Where two links of an assistive arm meet, a coloured band hides the screws of the joint and must come off by hand for service. It surrounds two flanges of 64 mm diameter, each reaching from 0.3 to 8.8 mm on its own side of the joint plane and bevelled by 0.3 mm at its outer edges, with links of 62 mm diameter beyond them. It has to stay with one flange while the other turns inside it without end, and it must go on from the side, since the links can't be threaded through it; with three joints of this size per arm, 300 are made a year.

To go on from the side, the band is a ring with a single 0.4 mm split that springs open over the link. Bending it open that far strains the wall by an estimated 1 to 3 %, which sintered PA12 takes.

The wall is 1.6 mm at the crown, for an outside diameter of 68 mm. Inside, it is drawn 0.4 mm clear of the turning flange. On the other side of the joint two small beads stand 0.3 mm inside the flange's radius, so the band grips that flange only. They also spread the fitted band by 0.3 mm all round, which makes the clearance to the turning flange 0.7 mm.

At both edges a lip reaches inward to 62.2 mm diameter. The lips hook behind the flanges and keep the band from creeping along the arm, yet stay off the links. On the spread band they stand at 62.8 mm, hook 0.3 mm behind the flat faces and stay 0.4 mm off the links. Lips made to 62.8 mm would be spread to 63.4 mm, just where the flanges' bevels begin, and no flat face would be left to hold them. The outside is slightly crowned with 1.2 mm rounded edges. It is lacquered outside only, so that paint doesn't alter the grip.

The part in FreeCAD (millimetres):

```python
"""Small band."""

import math

import FreeCAD as App
import Part
from FreeCAD import Vector

SMALL = dict(shell=62, band=68, band_w=20, ring_od=64, ring_len=8.8)
BAND_WALL, BAND_GAP, BAND_LIP, BAND_EDGE, BAND_GRIP = 1.6, 0.4, 1, 1.2, 0.3


def make_band(shell, band, band_w, ring_od, ring_len):
    """Sprung open and clipped over both screw rows: two beads grip the flange at -Z, the one at +Z turns in it."""
    r, inside, edge = band / 2, band / 2 - BAND_WALL, band_w / 2
    lip = shell / 2 + BAND_GAP - BAND_GRIP  # the beads spread the fitted band by BAND_GRIP, which leaves BAND_GAP to the link
    groove = edge - BAND_LIP + 0.1
    bead = ring_od / 2 - BAND_GRIP

    # the crown drops by 0.3 towards its edges, which are rounded by BAND_EDGE
    crown_r = (edge**2 + 0.3**2) / (2 * 0.3)
    crown_centre = Vector(r - crown_r, 0, 0)
    round_z = edge - BAND_EDGE
    round_x = crown_centre.x + math.sqrt((crown_r - BAND_EDGE)**2 - round_z**2)
    round_centre = Vector(round_x, 0, round_z)
    outward = (round_centre - crown_centre).normalize()
    crown_end = round_centre + outward * BAND_EDGE
    round_mid = round_centre + (outward + Vector(0, 0, 1)).normalize() * BAND_EDGE

    def below(p):
        return Vector(p.x, 0, -p.z)

    points = [(round_x, edge), (lip, edge), (lip, groove), (inside, groove)]
    for z in (-1, 1.1 - ring_len):
        points += [(inside, z + 0.45), (bead, z + 0.45), (bead, z - 0.45), (inside, z - 0.45)]
    points += [(inside, -groove), (lip, -groove), (lip, -edge), (round_x, -edge)]
    points = [Vector(x, 0, z) for x, z in points]

    crown = Part.Arc(below(crown_end), Vector(r, 0, 0), crown_end).toShape()
    upper_round = Part.Arc(crown_end, round_mid, points[0]).toShape()
    lower_round = Part.Arc(points[-1], below(round_mid), below(crown_end)).toShape()
    profile = Part.Wire([crown, upper_round] + Part.makePolygon(points).Edges + [lower_round])
    ring = Part.Face(profile).revolve(Vector(0, 0, 0), Vector(0, 0, 1), 360)

    split = Part.makeBox(BAND_GAP, 10, band_w, Vector(-BAND_GAP / 2, r - 5, -edge))
    return ring.cut(split)


small_band = make_band(**SMALL)

result = small_band
Part.show(result)
```
